- Holds the end of a polyurethane sealing strip, 1 mm thick with steel cords, on a moving carriage.
- Datum: the end of the carriage's pad, x outward, height from the lug that the strip lies on.
- Lug: 12 wide, 14 long, with an M4 thread 7.5 deep at x 7.5.
- The strip enters from the outer end and stops at x 3, with the screw in the middle of its slot. It is slotted for the screw, so that it can be drawn snug by 1 mm either way.
- A table plate passes at height 5. The clamp runs in a frame slot 15 wide.
- Pull on the strip: allow 50 N.
- Fitters change strips with a hex key.
- 6,000 a year.

The slotted strip can only be held by friction and bite, so the clamp needs ribs, and ribs along one direction make a small extrusion. It is 6063-T6, sawn into 12 mm lengths to match the lug.

The body is 3.5 thick and ends at height 4.5, half a millimetre under the table. A heel 1.5 wide stands on the bare lug beside the pad, as high as the strip is thick, so the clamp comes down level.

Two round ribs, 9 mm apart on either side of the screw hole, press 0.2 mm into the strip. They are round so as not to cut it. When the strip is let out by the full 1 mm, its end lies at x 4, and the inner rib, at x 3.5, misses it. The outer rib then holds alone: of 1,000 N in the screw it gets 1,000 × 6.25 / 11.25 = 556 N and the heel the rest, and at a friction of 0.2 that holds 111 N against the pull of 50 N.

The screw is an M4 × 8 button head in a counterbore 8.5 wide and 2.2 deep, which hides the head. Below it 1.3 mm of clamp remains, and the screw gets 5.7 mm of thread.

CAD program (build123d, mm):

```python
"""Strip clamp."""

from build123d import *

STRIP_T = 1
ROLLER_D = 50
STRIP_Y = ROLLER_D / 2
PAD_W = 12
LUG_L, LUG_SCREW = 14, 7.5
CLAMP_TOP, CLAMP_HEEL, CLAMP_BITE, JOINT_GAP = 29.5, 1.5, 0.2, 0.5
BUTTON_BORE_D, BUTTON_BORE_DEPTH = 8.5, 2.2
CLEARANCE = {3: 3.4, 4: 4.5, 5: 5.5, 6: 6.6}
EDGE = 0.4


def band(xs, ys, radius=0, mode=Mode.ADD):
    """A rectangle between two x and two y."""
    with Locations((sum(xs) / 2, sum(ys) / 2)):
        if radius:
            RectangleRounded(abs(xs[1] - xs[0]), abs(ys[1] - ys[0]), radius, mode=mode)
        else:
            Rectangle(abs(xs[1] - xs[0]), abs(ys[1] - ys[0]), mode=mode)


def from_above(y):
    """A plane at height y that looks up; its own y runs against Z."""
    return Plane((0, y, 0), x_dir=(1, 0, 0), z_dir=(0, 1, 0))


def clamp_section():
    """X runs away from the pad, Y up from the lug: a heel stands on the lug and two ribs bite the strip."""
    with BuildSketch() as section:
        band((JOINT_GAP, LUG_L), (STRIP_T, CLAMP_TOP - STRIP_Y))
        band((JOINT_GAP, JOINT_GAP + CLAMP_HEEL), (0, STRIP_T))
        fillet(section.vertices().group_by(Axis.Y)[-1], EDGE)
        with Locations([(x, STRIP_T + 0.6 - CLAMP_BITE) for x in (LUG_SCREW - 4, LUG_SCREW + 5)]):
            Circle(0.6)
    return section.sketch


section = clamp_section()
with BuildPart() as clamp:
    extrude(section, PAD_W / 2, both=True)
    with Locations(from_above(CLAMP_TOP - STRIP_Y) * Pos(LUG_SCREW, 0)):
        CounterBoreHole(CLEARANCE[4] / 2, BUTTON_BORE_D / 2, BUTTON_BORE_DEPTH)

result = clamp.part
```
